- One sits at each end of a servo rotor and gives up metal when the rotor is balanced.
- Shaft seat: 28.00 mm, steel, plain round. A 31 mm collar stops the front ring.
- Its inner face lies against an iron sleeve of 45.4 mm carrying magnets out to 51.4 mm. It must not bridge their flux.
- Surrounding winding insulator: 54 mm inside. The collar stands 3 mm from the sleeve.
- Correction wanted: at least 30 g mm over both ends.
- 5000 rpm; up to about 100 °C; no loosening.
- 40,000 a year.

A steel ring would short-circuit the magnets' ends, so this one is aluminium, 6061-T6, turned and parted from tube.

It is 49 mm across, which leaves 2.5 mm a side to the insulator, and 3 mm thick, which fills the gap at the collar. A 5 mm hole at 20 mm radius, sunk through to the sleeve with a centre-cutting end mill, removes 0.16 g, or 3.2 g mm. A twist drill won't do: its point would run 1.5 mm into the iron and leave chips on the magnets. Six side by side give about 16 g mm once their spread is allowed for, so two rings pass the 30.

Aluminium grows faster than the steel shaft: 11e-6 x 28 x 80 is about 0.025 mm when hot. The bore is therefore 0.06 mm under the seat, and at least half of that grip remains. Cold, the press fit puts about 115 MPa of hoop stress in the ring, well within the alloy. Chamfers of 0.3 mm at both ends of the bore let it start square from either side.

CAD program (CadQuery, mm):

```python
"""Balance ring."""

import cadquery as cq

CORE_SEAT_D = 28
BALANCE_D, BALANCE_T, BALANCE_FIT = 49, 3, 0.06  # a ring gains 0.03 on the shaft when hot


def balance_ring_profile():
    bore = (CORE_SEAT_D - BALANCE_FIT) / 2
    return [(bore + 0.3, 0), (BALANCE_D / 2, 0), (BALANCE_D / 2, BALANCE_T), (bore + 0.3, BALANCE_T), (bore, BALANCE_T - 0.3), (bore, 0.3)]


def make_balance_ring():
    return cq.Workplane("XZ").polyline(balance_ring_profile()).close().revolve(360, (0, 0), (0, 1))


result = make_balance_ring()
```
